Behind the saddle of a utility quad, the upper frame rails stick out to carry the rear rack. One diagonal on each side props them against the frame's rear post.

- Datum: the rear post's vertical rear face, at the point where the diagonal's centre line meets it.
- The centre line meets the upper rail's level underside 450 mm behind and 260 mm above the datum.
- Post and rail are steel box tubes, 30 mm wide.
- Load: up to 3.5 kN along the diagonal, push or pull, when the loaded rack passes over bumps.
- The frame is coated in one piece and cured in an oven. It works in rain and mud.
- Needed: 80 a year.

The two end points set a slope of 30° and a centre line of 520 mm. The load is mild: on a 30 × 30 × 2 mm box tube of about 214 mm², 3.5 kN gives 16 MPa. So stocky a tube fails by yielding, at 76 kN at most, long before its elastic buckling load of some 200 kN. A smaller tube would hold, but 30 mm makes the sides flush with post and rail, so that the welds run along full edges.

The piece is sawn from S355 tube with two mitres. The lower cut is 30° off square to lie on the upright post, and the upper one 60° off square to lie under the level rail. This makes it 555 mm long from tip to tip.

Once welded, both ends are shut. A 6.6 mm hole through both side walls, 50 mm from the lower end, lets the air out as it expands during welding and curing. Left open in rain and mud, the same hole would let water in, which would then stand up to 37 mm deep in the lower end and rust the bare inside. So once the frame has cured and cooled, a rubber plug for a 6.6 mm hole in a 2 mm wall closes each side. That takes 160 plugs a year.

CAD program (FreeCAD, mm):

```python
"""Rear stay, drawn lying down: the origin is the datum, x runs up the diagonal's centre line, and z points across the frame."""

import math
import FreeCAD as App
import Part
from FreeCAD import Vector

CLEAR = {3: 3.4, 4: 4.5, 5: 5.5, 6: 6.6, 8: 9, 10: 11, 12: 13.5}
TUBE = 30
TUBE_WALL = 2
HALF = TUBE / 2
TOP_Z = 745
STAY_Z, STAY_ANGLE = 470, 30


def prism(outline, height, z=0):
    """An outline, extruded upwards from a height z."""
    points = [Vector(x, y, z) for x, y in outline]
    face = Part.Face(Part.makePolygon(points + points[:1]))
    return face.extrude(Vector(0, 0, height))


def rounded_bar(x0, x1, wide, high, radius):
    """A bar along x with its long edges rounded."""
    bar = Part.makeBox(x1 - x0, wide, high, Vector(x0, -wide / 2, -high / 2))
    return bar.makeFillet(radius, [e for e in bar.Edges if e.BoundBox.XLength > 1])


def box_tube(x0, x1, high=TUBE, wide=TUBE, wall=TUBE_WALL):
    outer = rounded_bar(x0, x1, wide, high, 2 * wall)
    inner = rounded_bar(x0, x1, wide - 2 * wall, high - 2 * wall, wall)
    return outer.cut(inner)


STAY_LONG = (TOP_Z - HALF - STAY_Z) / math.sin(math.radians(STAY_ANGLE))

start, end = (HALF * math.tan(math.radians(a)) for a in (STAY_ANGLE, STAY_ANGLE - 90))
part = box_tube(-TUBE, STAY_LONG + TUBE)
part = part.common(prism([(-start, -HALF), (STAY_LONG - end, -HALF), (STAY_LONG + end, HALF), (start, HALF)], TUBE, -HALF))
part = part.cut(Part.makeCylinder(CLEAR[6] / 2, TUBE, Vector(50, 0, -HALF)))  # vent; a rubber plug closes each side after curing

result = part.removeSplitter()
Part.show(result)
```
